- Rear door of a diving housing. The user reads the camera's 2 inch screen through it, and it carries the main gasket.
- Datum: middle of the camera's face; y back, z up, mm. The camera is 59 × 40 and its back lies at y 24.5.
- Body: rim at y 26.4, 70 × 51 outside and 67.9 × 48.9 inside; ahead of a step at y 24 the opening narrows to 63.6 × 44.6.
- Gasket: soft ring with a foot 1.8 wide and 1.2 high, centred 3.25 outside the camera's outline; to be held without glue.
- Hinge: Ø2 pin at y 26.45, z −28.6. The body's knuckle takes the middle 26.8; the pin is to be fixed in the door, 56 long overall, with a knurl on its last 3.5 that measures 2.3 over the teeth.
- Latch hook: comes over the top and pulls forward with 40 N at y 30, below z 27.2. Slots 8.8 wide at x ±11, from z 27.2 to 29, can keep it in place while slack.
- Water: 0.3 MPa from behind; the screen must not be touched.
- 200,000 a year.

The screen decides the thickness. Under 0.3 MPa the door is a plate resting on the rim, 67.9 × 48.9 mm inside. In clear polycarbonate at 3.5 mm it bows 0.077 × 0.3 × 48.9⁴ / (2350 × 3.5³) = 1.3 mm, with about 26 MPa. The gasket holds the door 0.1 mm off the rim until water closes it, which leaves 1.9 mm to the screen. At 3.0 mm it would bow 2.1 and touch.

It is injection moulded in a polished tool, parted on the inner face, with two side pins for the knuckles.

The gasket's groove is 1.5 mm wide for the 1.8 foot, so it pinches the foot all round and needs no glue. A lip 3.6 mm deep enters the opening and locates the door.

On top stands a ridge, 40 mm wide, for the hook. Its back is relieved by 0.3 mm above z 27.2, which keeps the pull low. Two noses stand 0.9 mm proud and hold the slack hook; their undersides are bevelled so that a finger can lift it off.

CAD program (OpenSCAD, mm):

```openscad
// Door.

$fn = 96;

draft = 0.6;
play = 0.2;
cam_w = 59;
cam_h = 40;
corner = 3.1;
flange_off = 5.5;
rim_y = 26.5;
rim_gap = 0.1;
lip_off = 2.05;
lip_t = 1.4;
lip_h = 3.6;
gasket_off = 3.25;
channel_w = 1.5;  // the door's groove pinches the gasket's foot all round
channel_depth = 1.2;
door_t = 3.5;
flange_z = cam_h / 2 + flange_off;
door_y = rim_y + door_t;
hinge_l = 56;
hinge_mid = 27;
knuckle_r = 2.3;
hinge = [rim_y - rim_gap / 2, -flange_z - knuckle_r - 0.8];
pin_tight = 2.1;  // the pin slips through, and the knurl at its end bites
ridge_w = 40;
ridge_z = 28.7;
nose_w = 8;
nose_x = 11;
nose_h = 1.2;
nose_l = 0.9;
bear_z = ridge_z - nose_h - 0.3;  // the hook bears on the door below this height, which keeps the pull low
edge_r = 1;
eps = 0.01;

// Frame (x, z) that faces forward.
module front(y) {
    translate([0, y, 0]) rotate([90, 0, 0]) children();
}

// Frame (y, z) that faces right.
module side(x) {
    translate([x, 0, 0]) rotate([90, 0, 90]) children();
}

// Hull of the children, set at the centres of the camera's four corners.
module corners() {
    hull()
        for (x = [-1, 1], y = [-1, 1])
            translate([x * (cam_w / 2 - corner), y * (cam_h / 2 - corner), 0])
                children();
}

// The camera's outline, grown by off at the door's inner face, from height z0 to z1.
module outline(off, z0, z1, taper = 0) {
    front(rim_y)
        corners()
            translate([0, 0, z0])
                cylinder(
                    h = z1 - z0,
                    r1 = corner + off - z0 * tan(taper),
                    r2 = corner + off - z1 * tan(taper)
                );
}

module flange() {
    r = corner + flange_off;
    front(rim_y)
        corners()
            rotate_extrude()
                polygon(concat(
                    [[0, -door_t], [0, 0], [r, 0]],
                    [for (i = [0:24]) let (a = -90 * i / 24)
                        [r - edge_r + edge_r * cos(a), edge_r - door_t + edge_r * sin(a)]]
                ));
}

module lip() {
    difference() {
        outline(lip_off, -eps, lip_h, draft);
        outline(lip_off - lip_t, -2 * eps, lip_h + eps, -draft);
    }
}

module ridge() {
    h = ridge_z - flange_z + 2;
    inset = 2 * door_t * tan(draft);
    front(rim_y)
        translate([0, (flange_z - 2 + ridge_z) / 2, 0])
            mirror([0, 0, 1])
                linear_extrude(height = door_t, scale = [1 - inset / ridge_w, 1 - inset / h])
                    square([ridge_w, h], center = true);
}

module bearing() {
    translate([-ridge_w, door_y - 0.3, bear_z])
        cube([2 * ridge_w, 0.3 + eps, ridge_z - bear_z + eps]);
}

module nose() {
    linear_extrude(height = nose_w, center = true)
        polygon([
            [door_y - 0.3 - eps, bear_z - eps],
            [door_y + nose_l, bear_z + nose_l + 0.3],
            [door_y + nose_l, ridge_z],
            [door_y - 0.3 - eps, ridge_z]
        ]);
}

module knuckle() {
    side((hinge_mid + play) / 2)
        linear_extrude(height = (hinge_l - hinge_mid - play) / 2) {
            translate(hinge) circle(knuckle_r);
            translate([rim_y, hinge[1]])
                square([hinge[0] + knuckle_r - rim_y, 1.5 - flange_z - hinge[1]]);
        }
}

module channel() {
    difference() {
        outline(gasket_off + channel_w / 2, -channel_depth, eps);
        outline(gasket_off - channel_w / 2, -channel_depth - eps, 2 * eps);
    }
}

module door() {
    difference() {
        union() {
            flange();
            lip();

            // ridge and two noses for the hook
            difference() {
                ridge();
                bearing();
            }
            for (x = [nose_x, -nose_x])  // bevelled below, so that the slack hook lifts over them
                side(x) nose();

            // hinge knuckles, each with a web up to the flange
            for (m = [0, 1])
                mirror([m, 0, 0]) knuckle();
        }
        side(0)
            translate(hinge)
                cylinder(h = 2 * cam_w, d = pin_tight, center = true);
        channel();
    }
}

door();
```
